- A bioreactor's glass vessel hangs in a ring on three legs; this is the leg. Heights are from the ring's underside.
- Ring: M8 tapped holes, 12 mm deep and open at the top, at 110 mm radius.
- Glass: its bottom hangs 272 mm below the ring and must stay clear of the bench.
- Guard ring: 210 mm outside diameter, welded to the legs' inner sides from 216 to 231 mm down.
- Foot: a bought rubber cap with a 9.7 mm bore, 18 mm deep, and a 4 mm floor.
- Room: the closed vessel reaches 196 mm above the ring and is sterilised upright in a chamber 550 mm high, in steam at 121 °C.
- Load: about 17.5 kg (lid and drive 9.6, broth 4, glass and ring 3.9). One leg may briefly carry it all, 172 N. The stand must not tip at 10°.
- 450 a year.

Height is the main choice here. At 288 mm, plus 4 mm of rubber, the glass hangs 20 mm above the bench. The closed vessel is then 292 + 196 = 488 mm high and fits the chamber. A longer leg would only raise the weight and make tipping easier.

The leg is 304 bright bar, turned at both ends; 304 stands the steam and welds well to the guard ring.

- **Diameter, 10 mm:** the rubber cap is stretched over it by 0.3 mm and so stays on. At 110 mm radius its inner side just meets the 210 mm guard ring.
- **Top:** an M8 end 11 mm long stays inside the 12 mm hole. A relief at its root lets the shoulder seat flat on the ring.
- **Strength:** the shoulder has 28 mm² of face, so the full 172 N gives only 6 MPa.
- **Foot:** a 1 mm chamfer leads it into the cap.

The part in CadQuery (millimetres):

```python
"""Leg."""

import cadquery as cq

PITCH = {3: 0.5, 4: 0.7, 5: 0.8, 6: 1, 8: 1.25}  # ISO metric coarse
CLAMP_Z = 292
LEG_D = 10
LEG_THREAD = 8
LEG_STUB = 11
FERRULE_FLOOR = 4
LEG_L = CLAMP_Z - FERRULE_FLOOR

pitch = PITCH[LEG_THREAD]
root = LEG_THREAD - 1.5 * pitch
relief = 2 * pitch

leg = cq.Workplane("XY").circle(LEG_D / 2).extrude(-LEG_L).faces("<Z").edges().chamfer(1)

# Male thread, from its shoulder through the relief to its tip
stub = (
    cq.Workplane("XY")
    .circle(root / 2)
    .extrude(relief)
    .faces(">Z")
    .workplane()
    .circle(LEG_THREAD / 2)
    .extrude(LEG_STUB - relief)
    .faces(">Z")
    .edges()
    .chamfer(0.7 * pitch)
)

result = leg.union(stub)
```
